A floor lamp's pole is made of tubes, 22 outside and 20 inside, joined end to end by hollow threaded nipples. I need the piece that gives a tube end its thread. There are five in each lamp, so 100,000 a year.

Take the tube's end face as datum. The nipple is M10x1 with a 7.5 bore, and enters up to 12.5 from the joint face. That face meets either an identical piece or a sleeve 25 across, and the nipple pulls the two together hard. The joint must stay straight and closed under a bending moment of 10 N m.

During assembly a flat cord, 6.5 x 3.7, is pushed through from the tube's side and must find its way into the nipple without catching. The outer edge shows on the finished lamp. Dry rooms.

At 100,000 a year this is a cold-headed piece, in C10C steel, drilled and tapped afterwards. Heading also forms the flange and the funnel with little waste.

The flange is 22 across and 1 thick. It stops the insert at the right depth, lies flush with the tube and gives the joint a flat face as wide as the pole. The nipple pulls flange against flange, so the clamping force doesn't have to pass through the tube's press fit.

The body is 20.05 across and knurled, for a press fit in the 20 bore. It reaches 19 into the tube to carry the bending, and its last 1.5 tapers by 0.5 a side so that it starts straight.

Inside, M10x1 runs for 14, a little more than the nipple's 12.5. The remaining 6 is a funnel that narrows from 17 to the thread, so the cord's end slides toward the nipple's bore. The funnel leaves a rim 1 mm wide at the end.

CAD program (OpenSCAD, mm):

```openscad
// Tube insert. The flange's joint face stands on z = 0, so the tube's end face,
// the datum, is at z = 1; the funnel leads the cord into the nipple.

$fn = 96;

LAMP_THREAD = 10;
FINE_PITCH = 1;
LAMP_TAP_DRILL = LAMP_THREAD - FINE_PITCH;
POLE_D = 22;

// knurled and pressed in up to the flange
INSERT_D = 20.05;
INSERT_L = 20;
FLANGE_T = 1;

// for the tube, and for the cord
LEAD_IN = 1.5;
FUNNEL_D = 17;
FUNNEL_L = 6;

r = INSERT_D / 2;
flange = POLE_D / 2;
eps = 0.01;

module insert() {
    difference() {
        rotate_extrude()
            polygon([
                [0, 0],
                [flange, 0],
                [flange, FLANGE_T],
                [r, FLANGE_T],
                [r, INSERT_L - LEAD_IN],
                [r - 0.5, INSERT_L],
                [FUNNEL_D / 2, INSERT_L],
                [LAMP_TAP_DRILL / 2, INSERT_L - FUNNEL_L],
                [0, INSERT_L - FUNNEL_L]
            ]);

        translate([0, 0, -eps])
            cylinder(d = LAMP_THREAD, h = INSERT_L + 2 * eps);
    }
}

insert();
```
